Behind the blade of a manual shear, sheet slides in until it meets this stop, which must be straight, adjustable to lie parallel with the blade, and able to swing down out of the blade's way without pushing the sheet. Taking the stop's face and the middle between its two links as datum, the hinge's axis is 118 mm behind and 4 mm above the sheet's underside; the links offer flat seats 40 mm below that axis, with M8 threads 108 mm to either side and 24 mm behind the face. An M8 screw from below holds a 20 mm plastic post 415 mm to the left and 29 mm behind the face, onto which a ramp on the cutting arm, between 403 and 445 mm to the left, presses with an estimated 150 N. A side fence limits the right end to 509 mm; 300 stops a year go to unheated workshops.

The stop needs an upright face and a level foot, and angle steel has both. A 40 x 40 x 5 mm section on seats 40 mm below the hinge ends level with the hinge's axis. No point of the face is then higher than the hinge, so all of it draws back from the sheet as it swings down. A taller face would push forward first.

It is sawn to 936 mm and ends 2 mm short of the side fence's line. At the left end the upright leg is cut away over 36 mm, because the arm's ramp comes down there; the foot runs on and holds the post.

Angle steel as rolled isn't straight enough for a stop: it may bow by 0.4% of its length, which is 3.7 mm here. So once the bar is sawn and cut away, its face is pressed straight to within 0.5 mm, before the steel is blackened.

The ramp's push bends the angle with 150 N x 0.307 m = 46 Nm at the left link, under 50 MPa in this section. The 5 mm foot alone would bend far more.

Two slots, 9 mm wide and 12 mm long, let the stop be set parallel to the blade. The steel is blackened.

The part in CadQuery (millimetres):

```python
"""Back fence. Angle steel; origin in its heel, midway between the links and 36 mm below the sheet's underside; y points away from the blade. Slots let it be set parallel to the blade."""

import cadquery as cq

TABLE_L = 1280
TABLE_END = TABLE_L / 2
FENCE_W = 28
RACK_X = 103
BACK_FENCE_L = 936
BACK_FENCE_W = 40
BACK_FENCE_T = 5
BACK_FENCE_RIGHT = TABLE_END - FENCE_W - 2 - RACK_X  # it ends 2 mm short of the side fence's line
BACK_FENCE_LEFT, BACK_FENCE_NOTCH = BACK_FENCE_RIGHT - BACK_FENCE_L, 36  # the upright leg is cut away under the arm's ramp
BACK_FENCE_SET, BACK_FENCE_SLOT_Y = 3, 24
STRIKER_X, STRIKER_Y = BACK_FENCE_LEFT + 14, 29
CARRIER_W = 200
HINGE_SHOULDER = 16
LINK_X = (CARRIER_W + HINGE_SHOULDER) / 2
CLEARANCE = {3: 3.4, 5: 5.5, 6: 6.6, 8: 9, 10: 11, 12: 13.5, 16: 17.5}

fence = (
    cq.Workplane("YZ", origin=(BACK_FENCE_LEFT, 0, 0))
    .polyline([(0, 0), (BACK_FENCE_W, 0), (BACK_FENCE_W, BACK_FENCE_T), (BACK_FENCE_T, BACK_FENCE_T),
               (BACK_FENCE_T, BACK_FENCE_W), (0, BACK_FENCE_W)])
    .close()
    .extrude(BACK_FENCE_L)
)
notch = (
    cq.Workplane("XY", origin=(BACK_FENCE_LEFT, 0, BACK_FENCE_T))
    .box(BACK_FENCE_NOTCH, BACK_FENCE_T, BACK_FENCE_W - BACK_FENCE_T, centered=False)
)
striker_hole = (
    cq.Workplane("XY")
    .center(STRIKER_X, STRIKER_Y)
    .circle(CLEARANCE[8] / 2)
    .extrude(BACK_FENCE_T)
)
slots = (
    cq.Workplane("XY")
    .pushPoints([(x, BACK_FENCE_SLOT_Y) for x in (-LINK_X, LINK_X)])
    .slot2D(BACK_FENCE_SET + CLEARANCE[8], CLEARANCE[8], 90)
    .extrude(BACK_FENCE_T)
)

# Once cut, its face is pressed straight to within 0.5 mm, and only then is the steel blackened
result = fence.cut(notch).cut(striker_hole).cut(slots)
```
